- Gives the drive wheels of a 65 g table-top toy their grip.
- Rim: 21.2 mm across and 3 mm wide, with a central groove 1.2 mm wide and 20 mm across at its floor. A lip stands at the outer side; the inner side is open.
- Wheel well: 27 mm across at its narrowest. The axle should stand about 13 mm above the floor.
- Wheel speed about 110 rpm. The toy also spins on the spot, so the tread turns on the floor.
- A child pressing on the toy loads each wheel with about 17 N.
- To be fitted and replaced without glue.
- 600,000 a year.

Without glue, the tyre has to hold itself by stretch and shape. It is pressed and cured in natural rubber, which grips smooth tables and stretches over the rim without damage.

The bore is moulded at 20.6 mm for a rim of 21.2, a stretch of 3%. A bead, 1.2 mm wide and 0.6 mm high, fills the rim's groove and stops the tyre from creeping off the open side.

The tread is a half round of 1.5 mm radius across the 3 mm width. It touches the floor on a narrow line, so it scrubs little when the toy spins, and the mould can part round its crown. As moulded it is 25.4 mm across. Stretched on, it grows to about 25.9 mm and keeps at least 0.5 mm to the well.

The model, in CadQuery:

```python
"""Tyre."""

import cadquery as cq

AXLE_Z = 12.7
TYRE_R = AXLE_Z
TYRE_WIDE = 3
RIM_R = 10.6
GROOVE_R = 10
GROOVE_WIDE = 1.2
TYRE_STRETCH = 0.3  # the bore is moulded this much under the rim's radius; stretched on, the tyre is 25.9 across

side, groove, rim, bead = TYRE_WIDE / 2, GROOVE_WIDE / 2, RIM_R - TYRE_STRETCH, GROOVE_R - TYRE_STRETCH

result = (
    cq.Workplane("XZ")
    .moveTo(TYRE_R - side, side)
    .threePointArc((TYRE_R, 0), (TYRE_R - side, -side))
    .lineTo(rim, -side)
    .lineTo(rim, -groove)
    .lineTo(bead, -groove)
    .lineTo(bead, groove)
    .lineTo(rim, groove)
    .lineTo(rim, side)
    .close()
    .revolve(360, (0, 0, 0), (0, 1, 0))
)
```
